A gripper's air cylinder of 63 mm bore needs a double-acting piston for 8 bar, 600 a year, that also works magnetic switches outside the aluminium cylinder at whatever angle it is fitted. Counting back from the front wall where it stops, a 14 mm rod enters it by 3 mm and is held from behind by an M8 screw with a 14 mm washer, tightened to about 9 kN; a 49 mm spring, which widens by 0.7 mm under its 597 N, bears at 8 mm; closing air enters through a 4 mm hole in the bore centred at 4 mm; and a rear stop ring, 51 mm inside and 58 mm outside, stands at 33.3 mm and must allow 14.3 mm of stroke. Bought parts are a 57×3 O-ring, a split guide ring 63×60×4 and disc magnets 12×4.

The two stops and the stroke leave 19 mm of length, so spring and magnets have to share it. A 51 mm pocket, 11 mm deep, takes the spring with room to widen. Eight magnet pockets in the crown, on a 22.5 mm radius, leave 2.8 mm of metal above it. Spread evenly and glued in with every north pole to the front, the magnets make the angle of fitting unimportant.

6061-T6 is light and lets the magnets' field out. The piece is turned, with all true-running faces cut in one chucking, then milled for the magnets and anodised. Between rod and screw lies a 5 mm web; 9 kN on about 74 mm² of rod end is 122 MPa, which the alloy bears.

The seal groove is 57.9 mm across and squeezes the cord by 15%. In front of it the crown narrows to 60 mm, so closing air can pass. A 28 mm boss, 1 mm high, is the front stop and keeps the rest of the face open to that air.

The model, in FreeCAD:

```python
"""Piston, standing on its rear face: heights count forward from there, and the front wall where it stops is at PISTON_H."""

import FreeCAD as App
import Part
from FreeCAD import Vector

CHAMFER = 0.5
BREAK = 0.3
ROD_D = 14
ROD_PILOT = 3
PISTON_D, PISTON_H = 62.6, 19
BOSS_D, BOSS_H = 28, 1  # the stop for open
PISTON_POCKET, PISTON_HOLE = 11, 8.5
PISTON_SEAL_AT = 10
PISTON_GROOVE_D = 57.9
PISTON_GROOVE_W = 3.8
GUIDE_ID = 60
GUIDE_AT = 4
GUIDE_GROOVE_W = 4.2
CROWN_D, CROWN_AT = 60, 14  # the closing air passes round the crown
MAGNETS, MAGNET_D, MAGNET_H, MAGNET_R, GLUE_GAP = 8, 12, 4, 22.5, 0.2
MAGNET_ANGLES = tuple(360 * k / MAGNETS for k in range(MAGNETS))
MAGNET_POCKET_D, MAGNET_DEPTH = MAGNET_D + GLUE_GAP, MAGNET_H + GLUE_GAP
SPRING_D = 49
SPRING_POCKET_D = SPRING_D + 2  # room for the coils, which widen as they close


def around(radius, angles, z=0):
    """Places on a circle about the axis, each with its x pointing outward."""
    return [App.Placement(Vector(0, 0, 0), App.Rotation(Vector(0, 0, 1), a))
            * App.Placement(Vector(radius, 0, z), App.Rotation()) for a in angles]


def half_section(*points):
    """Outline of a turned piece, from (diameter, height) corners."""
    corners = [Vector(d / 2, 0, z) for d, z in points]
    return Part.Face(Part.makePolygon(corners + corners[:1]))


def groove(surface_d, root_d, middle, width):
    """Corners of a turned groove, in rising order."""
    low, high = middle - width / 2, middle + width / 2
    return [(surface_d, low), (root_d, low), (root_d, high), (surface_d, high)]


def hole(d, depth, lead_in=0):
    tool = Part.makeCylinder(d / 2, depth - lead_in, Vector(0, 0, -depth))
    if lead_in:
        tool = tool.fuse(Part.makeCone(d / 2, d / 2 + lead_in, lead_in, Vector(0, 0, -lead_in)))
    return tool


crown = PISTON_H - BOSS_H
piston = half_section(
    (SPRING_POCKET_D + 2 * CHAMFER, 0), (PISTON_D - 2 * CHAMFER, 0), (PISTON_D, CHAMFER),
    *groove(PISTON_D, GUIDE_ID, GUIDE_AT, GUIDE_GROOVE_W),
    *groove(PISTON_D, PISTON_GROOVE_D, PISTON_SEAL_AT, PISTON_GROOVE_W),
    (PISTON_D, CROWN_AT - CHAMFER), (PISTON_D - 2 * CHAMFER, CROWN_AT),
    (CROWN_D, CROWN_AT), (CROWN_D, crown - CHAMFER), (CROWN_D - 2 * CHAMFER, crown),
    (BOSS_D + 2 * BOSS_H, crown), (BOSS_D, PISTON_H),
    (ROD_D + 2 * CHAMFER, PISTON_H), (ROD_D, PISTON_H - CHAMFER), (ROD_D, PISTON_H - ROD_PILOT),
    (PISTON_HOLE, PISTON_H - ROD_PILOT), (PISTON_HOLE, PISTON_POCKET),
    (SPRING_POCKET_D, PISTON_POCKET), (SPRING_POCKET_D, CHAMFER),
).revolve(Vector(0, 0, 0), Vector(0, 0, 1), 360)
magnet_pocket = hole(MAGNET_POCKET_D, MAGNET_DEPTH, BREAK)
for place in around(MAGNET_R, MAGNET_ANGLES, crown):
    piston = piston.cut(magnet_pocket.transformed(place.toMatrix()))

result = piston
Part.show(result)
```
